- Divides the dirty side from the clean side in a sweeper's filter box. Air may pass only through the cartridges.
- The box is steel, 800 × 401 mm inside. Datum: its centre.
- Eight cartridges, 150 mm in diameter, hang through the sheet at x = ±92 and ±276 mm, y = ±88 mm.
- They hang in a frame that is shaken to clean them, and move up to 5 mm any way sideways.
- The frame floats 15 mm above the sheet on four rubber mounts with M6 studs, at x = ±184, y = ±145 mm.
- A foam strip 16 mm wide seals the frame to the sheet. Its outline is 754 × 372 mm.
- Frame, cartridges and shaker weigh about 8.5 kg.
- 100 needed a year.

The cartridges must never strike the sheet while they shake, so each hole is 150 + 2 × 5 = 160 mm. That leaves webs of 24 mm one way and 16 mm the other. The outermost holes stay 5 mm and 2 mm inside the foam strip, so the strip has an unbroken face to seal on.

I cut it by laser from 3 mm mild steel, the full 800 × 401 mm of the box, and weld it in all round. The weld makes it airtight and holds every edge, so 8.5 kg is a small load even with these large holes.

Three millimetres is too thin for a useful M6 thread. Four 8.7 mm holes therefore take self-clinching nuts for the rubber mounts. They are drilled after cutting, because the nuts need a true hole.

The part in CadQuery (millimetres):

```python
"""Tube sheet. The box's centre lies at x = 0, y = -72.5, and the sheet's underside at z = 0."""

import cadquery as cq

CLINCH = {3: (4.2, 6.3, 1.5), 4: (5.4, 7.9, 2), 5: (6.4, 8.7, 2), 6: (8.7, 11, 4)}  # self-clinching nuts: hole, body, height
NUT_HOLE = {thread: sizes[0] for thread, sizes in CLINCH.items()}


def grid(us, vs):
    return [(u, v) for u in us for v in vs]


FILTER_HALF = 402
FILTER_FRONT = -275
FILTER_BACK = 130
FILTER_Y = (FILTER_FRONT + FILTER_BACK) / 2
CARTRIDGES = grid((-276, -92, 92, 276), (FILTER_Y - 88, FILTER_Y + 88))
CARTRIDGE_D = 150
FRAME_MOUNTS = grid((-184, 184), (FILTER_Y - 145, FILTER_Y + 145))
SHAKE = 5

sheet = (
    cq.Workplane("XY", origin=(0, FILTER_Y, 0))
    .rect(2 * (FILTER_HALF - 2), FILTER_BACK - FILTER_FRONT - 4)
    .extrude(3)
    .edges("|Z")
    .fillet(3)
    .faces(">Z")
    .workplane(origin=(0, 0, 0))
    .pushPoints(CARTRIDGES)
    .hole(CARTRIDGE_D + 2 * SHAKE)
    .faces(">Z")
    .workplane(origin=(0, 0, 0))
    .pushPoints(FRAME_MOUNTS)
    .hole(NUT_HOLE[6])
)

result = sheet
```
